- Shuts the greased gear case of a blind drive and supports its axles. 50,000 a year.
- Datum: output axis x = y = 0, z from the housing's back. Case rim at z 15.
- Case chambers: 30.2 mm across at (0, 0), 22.8 at (1, -19.5), 20 at (6.3, -33.3); worm room x -9.9 to 6.4, y -46 to -28.9.
- Output bush: 9 x 4, z 20.2 to 24.2, above a turning hub 10 across; 135 N sideways at worst.
- Pins, 2.5 across: at (1, -19.5) to z 18.9, at (6.3, -33.3) to z 21.6.
- Worm wheel: 19.1 across, z 15.55 to 20.05, top recessed 13 across, 2.2 deep.
- Worm bearing: 7 x 2.5, axis along y at x -5.7, z 17.8, from y -45 to -42.5; 28 N thrust.
- Worm: 7 across, on the bearing's axis, y -37.7 to -29.7.
- Case parts above its rim: motor's plate, x -18 to 7.9, y -48 to -46, up to z 21.5; lower half of the bearing's saddle, x -10.9 to -0.5, y -46 to -41.1, up to z 17.8.
- Housing deck, z 23 to 25: holes 12.2 at (0, 0), 2.7 at (10.5, -31.5).
- Case pilots for 2.2 screws: (-12.9, -19), (-13.9, -33), (14.8, -22.4), (16.3, -42.9).

Everything here depends on the seats standing true to each other, so one piece of core steel forms them all. PA6-GF30 is stiff enough to hold the shafts apart and stands the grease.

The lid is a 1.5 mm plate with a hood over worm and worm wheel and a 16 mm tower over the output hub. The bush presses into the tower with 0.08 mm of interference. Round the bush's upper end a 12 mm boss enters the deck's hole with 0.1 mm all round, so a pull on the shaft goes into the housing and not only into the four screws. A 2.5 mm dowel enters the second hole and stops the gearbox turning.

Both pins sit in 2.54 mm bores that end 0.4 mm beyond them, so they are trapped without a press fit. A boss reaches down into the worm wheel's recess to support its pin close to the teeth. A saddle caps the upper half of the ball bearing, with 0.04 mm of play each way along the worm.

CAD program (CadQuery, mm):

```python
"""Gear lid."""

from math import cos, pi, radians, sin, tan
import cadquery as cq

WIDTH = 43
WALL, DRAFT, RIB_DRAFT = 2, 1, 0.6
PLAY = 0.1
PARTING = 23  # where the shells meet
DECK = PARTING + WALL  # floor of the chain chamber
LEAD_IN = 0.3
CLEAR_D = 2.5
OUT_MODULE, OUT_TEETH, OUT_PINION = 1, 28, 11
MID_MODULE, MID_TEETH, MID_PINION = 0.8, 26, 11
WORM_MODULE = 0.5
WHEEL_TEETH = 36
WORM_PITCH_D = 6
LEAD_ANGLE = 4.78
WORM_LEAD = round(pi * WORM_MODULE / cos(radians(LEAD_ANGLE)), 3)
WHEEL_R = WHEEL_TEETH * WORM_LEAD / (2 * pi)
MID_BEARING, WHEEL_BEARING = radians(-87), radians(-69)  # directions from the sprocket to the second gear, and on to the worm wheel
MID_AT = cq.Vector(cos(MID_BEARING), sin(MID_BEARING), 0) * (OUT_MODULE * (OUT_TEETH + OUT_PINION) / 2)
WHEEL_AT = MID_AT + cq.Vector(cos(WHEEL_BEARING), sin(WHEEL_BEARING), 0) * (MID_MODULE * (MID_TEETH + MID_PINION) / 2)
MOTOR_X, MOTOR_Y, MOTOR_Z = WHEEL_AT.x - WHEEL_R - WORM_PITCH_D / 2, -48, 17.8
WHEEL_FACE = 4.5
WHEEL_WEB = 2.3
WHEEL_Z = MOTOR_Z - WHEEL_FACE / 2
PIN_D = 2.5
PIN_L = 16
PIN_BOSS_D = 5
MID_PIN_Z = 2.9
WHEEL_PIN_Z = 5.6
PIN_SEAT = PIN_D + 0.04  # each pin is shut in between its seats in case and lid
END_PLAY = 0.2  # at each end of a gear
BUSH_TIGHT = 0.08
BALL_D = 7
BALL_L = 2.5
BALL_AT = 3
BALL_PLAY = 0.04
SADDLE_W, SADDLE_END, SADDLE_THROAT = 10.4, 6.9, 5.6
BUSH_D, BUSH_L, BUSH_BOSS_D, BUSH_LIP, BUSH_LIP_D = 9, 4, 12, 0.8, 7
FRONT_BUSH_Z = DECK - BUSH_LIP - BUSH_L
CASE_WALL, CASE_TOP, ROOF = 1.5, 15, 21.7
LID_TOP = CASE_TOP + CASE_WALL
OUT_ROOM_D, MID_ROOM_D, WHEEL_ROOM_D = 30.2, 22.8, 20
PLATE_T = 2
WORM_ROOM = (-9.9, 6.4, MOTOR_Y + PLATE_T + 0.04, -28.9)  # x0, x1, y0, y1
EAR_D, EAR_REACH = 4.8, 4
LID_SCREWS = [(-12.9, -19, 0), (-13.9, -33, 0), (14.8, -22.4, 170), (16.3, -42.9, 135)]  # x, y, way to the wall
TOWER_D = 16
DOWEL_AT, DOWEL_D = (10.5, -31.5, 0), 2.5


def drafted(x0, x1, y0, y1, z0, z1, angle=DRAFT):
    """A rectangle between its edges, extruded from z0 to z1, narrowing by the draft angle on its way."""
    way = 1 if z1 > z0 else -1
    base = cq.Plane(origin=((x0 + x1) / 2, (y0 + y1) / 2, z0), xDir=(1, 0, 0), normal=(0, 0, way))
    return cq.Workplane(base).rect(x1 - x0, y1 - y0).extrude(abs(z1 - z0), taper=angle)


def peg(d, z0, z1, angle=0.0):
    """A round boss or core pin, d across at z0 and narrowing toward z1."""
    foot, way = cq.Vector(0, 0, z0), cq.Vector(0, 0, 1 if z1 > z0 else -1)
    height = abs(z1 - z0)
    if angle:
        solid = cq.Solid.makeCone(d / 2, d / 2 - height * tan(radians(angle)), height, foot, way)
    else:
        solid = cq.Solid.makeCylinder(d / 2, height, foot, way)
    return cq.Workplane(obj=solid)


def mouth(d, z, way):
    """The lead-in of a hole of diameter d that starts at z and runs that way."""
    return peg(d + 2 * LEAD_IN, z, z + way * LEAD_IN, 45)


def gear_rooms(grow, z0, z1, hood=False):
    """The chambers of the three wheels and the worm; the hood spans only worm and worm wheel."""
    x0, x1, y0, y1 = WORM_ROOM
    wheels = [(WHEEL_AT, WHEEL_ROOM_D)] + ([] if hood else [(MID_AT, MID_ROOM_D), (cq.Vector(0, 0, 0), OUT_ROOM_D)])
    rooms = drafted(x0 - grow, x1 + grow, y0 - grow, y1 + grow, z0, z1)
    for at, d in wheels:
        rooms = rooms.union(peg(d + 2 * grow, z0, z1, DRAFT).translate(at))
    return rooms


def ear(z0, z1):
    """Lug for one of the lid's screws."""
    return (
        cq.Workplane("XY", origin=(EAR_REACH / 2, 0, z0))
        .slot2D(EAR_D + EAR_REACH, EAR_D)
        .extrude(z1 - z0, taper=DRAFT)
    )


def bearing_seat():
    """The outer ring's seat and the throat through its two flanges; the seat's mouth is eased at the split."""
    front, rear = BALL_AT + BALL_L + BALL_PLAY, BALL_AT - BALL_PLAY
    seat = (
        peg(BALL_D + BALL_PLAY, rear, front)
        .union(peg(SADDLE_THROAT, PLATE_T - PLAY, SADDLE_END + PLAY))
        .rotate((0, 0, 0), (1, 0, 0), -90)
        .translate((MOTOR_X, MOTOR_Y, MOTOR_Z))
    )
    half = (BALL_D + BALL_PLAY) / 2 + LEAD_IN
    for way in (1, -1):
        seat = seat.union(
            drafted(
                MOTOR_X - half, MOTOR_X + half,
                MOTOR_Y + rear - LEAD_IN, MOTOR_Y + front + LEAD_IN,
                MOTOR_Z, MOTOR_Z + way * LEAD_IN, 45,
            )
        )
    return seat


def saddle(z0, z1, start):
    """The block round the worm's bearing."""
    return drafted(MOTOR_X - SADDLE_W / 2, MOTOR_X + SADDLE_W / 2, MOTOR_Y + start, MOTOR_Y + SADDLE_END, z0, z1, RIB_DRAFT)


lid = gear_rooms(CASE_WALL, CASE_TOP, LID_TOP)
for x, y, way in LID_SCREWS:
    lid = lid.union(ear(CASE_TOP, LID_TOP).rotate((0, 0, 0), (0, 0, 1), way).translate((x, y, 0)))

# hood over worm and worm wheel, and tower for the front bush
lid = (
    lid.union(gear_rooms(CASE_WALL, CASE_TOP, PARTING, hood=True))
    .union(peg(TOWER_D, CASE_TOP, PARTING, DRAFT))
    .union(peg(BUSH_BOSS_D, PARTING, DECK).edges(">Z").chamfer(LEAD_IN))
    .union(peg(PIN_BOSS_D, CASE_TOP, MID_PIN_Z + PIN_L + CASE_WALL, DRAFT).translate(MID_AT))
    .cut(gear_rooms(0, CASE_TOP, ROOF, hood=True))
    .cut(peg(TOWER_D - 2 * CASE_WALL, CASE_TOP, FRONT_BUSH_Z, DRAFT))
)
# the hood's walls stop at the motor's plate, and its roof laps over it
lid = lid.cut(drafted(-WIDTH, WIDTH, MOTOR_Y - WALL, WORM_ROOM[2] + LEAD_IN, CASE_TOP, ROOF))
# the bearing's cap, which also shuts the grease in at the motor's end
lid = (
    lid.cut(drafted(-WIDTH, MOTOR_X + SADDLE_W / 2 + 2 * PLAY, MOTOR_Y, MOTOR_Y + SADDLE_END + 2 * PLAY, CASE_TOP, MOTOR_Z + BALL_PLAY))
    .union(saddle(ROOF + PLAY, MOTOR_Z + BALL_PLAY, PLATE_T + PLAY))
    .cut(bearing_seat())
    .cut(peg(BUSH_D - BUSH_TIGHT, FRONT_BUSH_Z, FRONT_BUSH_Z + BUSH_L))
    .cut(mouth(BUSH_D - BUSH_TIGHT, FRONT_BUSH_Z, 1))
    .cut(peg(BUSH_LIP_D, FRONT_BUSH_Z, DECK))
)
# seats of the gear pins
wheel_top = WHEEL_Z + WHEEL_WEB + END_PLAY
lid = lid.union(peg(PIN_BOSS_D, ROOF, wheel_top, DRAFT).translate(WHEEL_AT))
for at, foot, end in ((MID_AT, CASE_TOP, MID_PIN_Z + PIN_L), (WHEEL_AT, wheel_top, WHEEL_PIN_Z + PIN_L)):
    lid = lid.cut(peg(PIN_SEAT, foot, end + 2 * END_PLAY).translate(at)).cut(mouth(PIN_SEAT, foot, 1).translate(at))

lid = lid.union(peg(DOWEL_D, PARTING, DECK - 2 * LEAD_IN).translate(DOWEL_AT))
lid = lid.union(peg(DOWEL_D, DECK - 2 * LEAD_IN, DECK - LEAD_IN, 45).translate(DOWEL_AT))
for x, y, _ in LID_SCREWS:
    lid = lid.cut(peg(CLEAR_D - PLAY, CASE_TOP, LID_TOP).translate((x, y, 0)))

result = lid
```
